This is the axle end for one rear wheel of a stand-on floor machine. The frame is welded from mild steel and painted. Taking its rail's outer face as zero: the rail is 4 mm thick with a 25.4 mm hole, and a cross tube of 25 mm bore starts right behind it. The wheel's two 6004 bearings (20 × 42 × 12 mm, inner rings 27 mm across) sit at 31 to 43 mm and 57 to 69 mm outward, with a spacer between their inner rings; an M8 screw and a cap clamp the outermost ring from outside. The wheel's load acts at 50 mm: 2,000 N with the rider at one edge, doubled for bumps. Indoor use with wet cleaning nearby; 800 pieces a year.

The axle must become part of a welded frame, so it is turned from S235 rather than a harder steel. A 24.8 mm spigot, 44 mm long, passes the rail into the tube. A 30 mm collar stops against the rail and gives the weld its seat.

At the rail, 4,000 N × 50 mm = 200 Nm gives 134 MPa in the spigot. At the 20 mm bearing seat the arm is 19 mm, and the stress 97 MPa. The collar narrows to 26 mm at the bearing, so it touches only the inner ring.

The seat's end lies 0.3 mm short of the outer bearing's face, so the cap clamps the ring and not the axle. The M8 thread is 18 mm deep. Seat and thread are turned in one holding and masked when the frame is coated.

The part in build123d (millimetres):

```python
"""Stub axle."""

import functools
import math
from build123d import *

RAIL_X = 268  # outer face of the frame
STUB_D = 20
REAR_WHEEL_X = 318
ADD = Mode.ADD
CUT = Mode.SUBTRACT
Z = Vector(0, 0, 1)


def level(z):
    return Plane.XY.offset(z)


def outline(*corners, inset=0):
    """A face through corners (u, v) or (u, v, radius). With inset, every side and round moves in by so much."""
    points = [Vector(c[0], c[1]) for c in corners]
    turn = math.copysign(1, sum(a.cross(b).Z for a, b in zip(points, points[1:] + points[:1])))
    runs = []
    for k, corner in enumerate(corners):
        a, b = (points[k] - points[k - 1]).normalized(), (points[(k + 1) % len(points)] - points[k]).normalized()
        at = points[k] + Z.cross(a + b) * (turn * inset / (1 + a.dot(b)))
        radius = corner[2] - inset * turn * math.copysign(1, a.cross(b).Z) if any(corner[2:]) else 0
        half = math.radians(a.get_angle(b)) / 2
        crown = at + (b - a).normalized() * radius * (1 / math.cos(half) - 1)
        runs.append([at - a * radius * math.tan(half), crown, at + b * radius * math.tan(half)] if radius > 0 else [at])
    edges = []
    for run, after in zip(runs, runs[1:] + runs[:1]):
        edges += [Edge.make_three_point_arc(*run)] if len(run) > 1 else []
        edges += [Edge.make_line(run[-1], after[0])] if (run[-1] - after[0]).length > 1e-6 else []
    return Face(Wire(edges))


def disc(d, u=0, v=0):
    return Face(Wire.make_circle(d / 2, Plane((u, v, 0))))


def prism(plane, face, length):
    return Solid.extrude(plane * face, plane.z_dir * length)


def rods(plane, d, spots, length, mode=ADD):
    add([prism(plane, disc(d, *spot), length) for spot in spots], mode=mode)


def holes(plane, d, spots, length):
    rods(plane, d, spots, length, CUT)


def turned(*profile, mode=ADD):
    """Revolves an (r, z) profile about z."""
    revolve(Plane.XZ * outline(*profile), Axis.Z, mode=mode)


STUB_SEAT = REAR_WHEEL_X - 19 - RAIL_X
STUB = [(11.4, -44), (12.4, -43), (12.4, 0), (15, 0), (15, STUB_SEAT - 4), (13, STUB_SEAT - 2), (13, STUB_SEAT), (STUB_D / 2, STUB_SEAT), (STUB_D / 2, STUB_SEAT + 37), (STUB_D / 2 - 0.7, STUB_SEAT + 37.7)]


@functools.cache
def make_stub_axle():
    """Carries two 6004 bearings."""
    with BuildPart() as part:
        turned((0, STUB[0][1]), *STUB, (0, STUB[-1][1]))
        holes(level(STUB[-1][1]), 8, [(0, 0)], -18)
        holes(level(STUB[-1][1]), 6.8, [(0, 0)], -23)
    return part.part


result = make_stub_axle()
```
